- Steadies the outer bearing pad of a rail cart's wheel when the wheel's flange pushes sideways against the rail.
- Load: 4.3 kN sideways at axle height, 107 mm below the pad's top.
- Datum: the corner between the pad's top and the outer face of an 8 mm beam web; x outward, z up.
- The pad reaches out to x = 26. The deck's underside is at z = 235.
- Inside the web, in the same plane, stands a 12 mm rib with a leg 26 wide. Above z = 83 the rib closes across the whole beam.
- A skirt hangs at x = 117.
- Long weld seams run along both corners of the web.
- Needed: 120 a year.

Without support, the 8 mm web alone would have to bend under this push. A plate outside the web, in line with the inner rib's leg, makes one deeper section of all three. I laser-cut it from 12 mm S235, to match the rib.

It starts as wide as the pad allows, 26. Plate, web and rib leg are then 26 + 8 + 26 = 60 deep, and 4.3 kN × 107 mm over 12 × 60² / 6 gives 64 MPa, or 68 where the corners are clipped. The moment grows with height, so the outer edge slopes out to 80 at the deck. At z = 83, just before the rib closes, the section is 81 deep, and the stress is still about 63 MPa.

The last 20 under the deck are upright, which gives the weld a square end. Both corners at the web are clipped by 8 to pass the long seams.

CAD program (CadQuery, mm):

```python
"""Pad gusset. Leads the side thrust of a wheel's flange from the outer pad up to the wheel's rib and the deck.

Drawn flat from the brief's datum corner: x outward, y up (the brief's z), with the thickness centred on z = 0."""

import cadquery as cq

RAIL_H = 90
DECK_Z, DECK_T = RAIL_H + 500, 8
UNDER_DECK = DECK_Z - DECK_T
TREAD_D = 300
AXLE_Z = RAIL_H + TREAD_D / 2
BOX_W = 60
BOX_R = 80
WEB_T = 8
PAD_T = 27
GUSSET_T = 12
GUSSET_W = 80
GUSSET_CLIP = 8
NOSE_Z = AXLE_Z + BOX_R + PAD_T

foot, height = (BOX_W - WEB_T) / 2, UNDER_DECK - NOSE_Z
gusset = (
    cq.Workplane("XY")
    .polyline([(0, 0), (foot, 0), (GUSSET_W, height - 20), (GUSSET_W, height), (0, height)])
    .close()
    .extrude(GUSSET_T / 2, both=True)
    .edges("|Z")
    .edges("<X")
    .chamfer(GUSSET_CLIP)
)

result = gusset
```
